- Deck of a toy helicopter; it joins the keel, two side beams and the drive block. 40,000 a year.
- Datum: centre of the piece, x toward the tail. All connections are 8 mm round holes on a 10 mm grid.
- From below: keel pins at (-20, 0) and (20, 0); side-beam pins at (±10, ±20), of which those at x -10 reach 10 mm up and snap out in the far mouth of the hole.
- Halfway along, the snap pins have a collar 8.6 mm wide and 1.1 mm thick, and the others (anchor pins) a bead 8.5 mm wide. Half of its thickness goes into the deck's lower mouth.
- At (20, -10) a 4.5 mm peg enters from above and a pin 5.3 mm from below.
- A 9.5 mm sleeve, which turns with the rotor, hangs through the centre, beside a fixed bar 29.8 x 10 mm centred at (0, -10).
- The boom's end face stands at x 25.1.
- In other models, decks plug together edge to edge without loose pins, and one edge takes the pegs of beams.
- A child pushes each peg with about 25 N. Up to 60 °C.

The peg and pin that share one hole need 4.5 + 5.3 = 9.8 mm, so the frame is 10 mm thick. A 50 mm square with a window of 30 mm in x and 30.2 mm in y passes the sleeve and leaves 0.1 mm at each end of the bar and along its long side. With only 30 mm in y, the bar would touch the window's edge at half height, at y -15, where flash or a slightly wide bar can jam. Sixteen holes go round the window; the wall between it and their mouths is 0.46 mm at its thinnest.

ABS, injection moulded, parts at half height. For joining edge to edge, two hollow pegs stand on the front edge at y ±20, and four sockets 4.6 mm deep lie in the rear edge. One slide forms the sockets and another hollows the pegs.

The sockets cross four holes. A normal 0.8 mm mouth recess there would leave 0.2 mm over the socket, so these holes have only a 0.35 mm chamfer. Three-cornered pockets thin the webs between holes. On the socket bar they lie only on the window's side, since outer ones would break into the sockets.

The model, in FreeCAD:

```python
"""Frame. Sixteen holes round a window, two pegs at -x and a row of sockets at +x."""

from math import radians, tan
import FreeCAD as App
import Part
from FreeCAD import Vector

PITCH = 10
HOLE = 8
MOUTH, MOUTH_FLOOR, MOUTH_DEPTH = 8.8, 8.75, 0.8  # recess for the collars of pins and axles
PEG_OVAL = ((8.1, 7.8), (8.1, 7.5))
PEG_LENGTH, PEG_BORE, PEG_EDGE = 4.5, 5.8, 0.5
DRAFT = 0.5
SLOPE = tan(radians(0.8))  # holes narrow from each mouth
SOCKET, SOCKET_CHAMFER = PEG_LENGTH + 0.1, 0.35
HALF = PITCH / 2
FRAME_HOLES = 5
FRAME = FRAME_HOLES * PITCH
FRAME_BAR = (FRAME - PITCH) / 2  # middle of each bar
WINDOW_RELIEF = 0.1  # keeps the window's edge clear of the long side of the beam in it
FRAME_DIMPLE = 0.1  # the blind middle socket is only a dimple
CORING_WIDTH, CORING_FROM, CORING_TO = 2.6, 1.9, 4  # three-cornered pockets between the holes
CORING_WEB = 1.2
ORIGIN, Z = Vector(0, 0, 0), Vector(0, 0, 1)


def row(count):
    """Places on the kit's pitch, about 0."""
    return [(k - (count - 1) / 2) * PITCH for k in range(count)]


def pos(x, y):
    return App.Placement(Vector(x, y, 0), App.Rotation())


def rot(angle):
    return App.Placement(ORIGIN, App.Rotation(Z, angle))


def tapered(points, height, draft=DRAFT):
    """A body up from z = 0 on a convex counterclockwise outline, narrowing by the draft."""
    inset = height * tan(radians(draft))
    base = [Vector(x, y, 0) for x, y in points]
    top = []
    for k, corner in enumerate(base):
        u = (corner - base[k - 1]).normalize()
        v = (base[(k + 1) % len(base)] - corner).normalize()
        top.append(corner + (v - u) * (inset / u.cross(v).z) + Vector(0, 0, height))
    return Part.makeLoft([Part.makePolygon(p + [p[0]]) for p in (base, top)], True, True)


def drafted(points, height, draft=DRAFT):
    """A body of that height, drafted both ways from its parting line."""
    upper = tapered(points, height / 2, draft)
    return upper.fuse(upper.mirror(ORIGIN, Z)).removeSplitter()


def bar(length, width=PITCH):
    x, y = length / 2, width / 2
    return [(-x, -y), (x, -y), (x, y), (-x, y)]


def both_ways(profile):
    """A profile and its mirror image about height 0."""
    return profile + [(r, -z) for r, z in reversed(profile) if z]


def kit_holes(places, height=PITCH, recess=MOUTH_DEPTH):
    """Through holes with a recess at both mouths; those that a socket crosses have only a chamfer, which takes the bead of an anchor pin."""
    r, face = HOLE / 2, height / 2
    if recess:
        mouth = [(r - SLOPE * recess, face - recess), (MOUTH_FLOOR / 2, face - recess), (MOUTH / 2, face)]
    else:
        mouth = [(r, face - SOCKET_CHAMFER), (r + SOCKET_CHAMFER, face)]
    profile = both_ways([(r - SLOPE * face, 0), *mouth, (0, face)])
    points = [Vector(x, 0, z) for x, z in profile]
    hole = Part.Face(Part.makePolygon(points + [points[0]])).revolve(ORIGIN, Z, 360)
    return [hole.translated(Vector(x, y, 0)) for x, y in places]


def corings(places, height=PITCH, turns=(0, 180)):
    """A three-cornered pocket at one or both sides of the web between two holes, from both faces."""
    corners = [(0, CORING_FROM), (CORING_WIDTH / 2, CORING_TO), (-CORING_WIDTH / 2, CORING_TO)]
    pocket = tapered(corners, (height - CORING_WEB) / 2)
    lower = pocket.translated(Vector(0, 0, -height / 2))
    upper = pocket.mirror(ORIGIN, Z).translated(Vector(0, 0, height / 2))
    return [
        side.transformed((place * rot(turn)).toMatrix())
        for side in (upper, lower)
        for place in places
        for turn in turns
    ]


def oval(length, sizes):
    """An oval stub up from z = 0 with a rounded tip; its long diameter lies along y."""
    sections = []
    for z, (long, short) in zip((0, length), sizes):
        ellipse = Part.Ellipse(Vector(0, long / 2, z), Vector(-short / 2, 0, z), Vector(0, 0, z))
        sections.append(Part.Wire([ellipse.toShape()]))
    stub = Part.makeLoft(sections, True, False)
    tip = [e for e in stub.Edges if e.CenterOfMass.z > length - 0.01]
    return stub.makeFillet(PEG_EDGE, tip)


def peg(y, length=PEG_LENGTH):
    """A hollow peg for the kit's hole."""
    r = PEG_BORE / 2
    base = Part.makeCylinder(HOLE / 2 + 0.1, 0.2, Vector(0, 0, -0.2))  # fills the draft of the face under it
    tube = oval(length, PEG_OVAL).fuse(base)
    tube = tube.cut(Part.makeCone(r - SLOPE * length, r, length)).removeSplitter()
    place = App.Placement(Vector(-FRAME / 2, y, 0), App.Rotation(Vector(0, 1, 0), -90))
    return tube.transformed(place.toMatrix())


def socket(y, depth=SOCKET):
    """A hole for the kit's peg in an end face."""
    return Part.makeCone(
        HOLE / 2 - SLOPE * depth, HOLE / 2 + SLOPE, depth + 1, Vector(FRAME / 2 - depth, y, 0), Vector(1, 0, 0)
    )


window = FRAME - 2 * PITCH
holes = [(x, y) for x in row(FRAME_HOLES) for y in row(FRAME_HOLES) if FRAME_BAR in (abs(x), abs(y))]
crossed = [(x, y) for x, y in holes if x == FRAME_BAR and y]

frame = drafted(bar(FRAME, FRAME), PITCH)
frame = frame.cut(drafted(bar(window, window + 2 * WINDOW_RELIEF), 2 * HALF, -DRAFT))
frame = frame.cut(kit_holes([place for place in holes if place not in crossed]))
frame = frame.cut(kit_holes(crossed, recess=0))
frame = frame.cut(corings([rot(turn) * pos(x, FRAME_BAR) for turn in (0, 90, 180) for x in row(FRAME_HOLES - 1)]))
frame = frame.cut(corings([pos(FRAME_BAR, y) for y in row(FRAME_HOLES - 1)], turns=(90,)))  # only toward the window, so that the sockets keep their walls
for y in (FRAME_BAR, -FRAME_BAR):
    frame = frame.fuse(peg(y))
for y in row(FRAME_HOLES):
    frame = frame.cut(socket(y, SOCKET if y else FRAME_DIMPLE))

result = frame.removeSplitter()
Part.show(result)
```
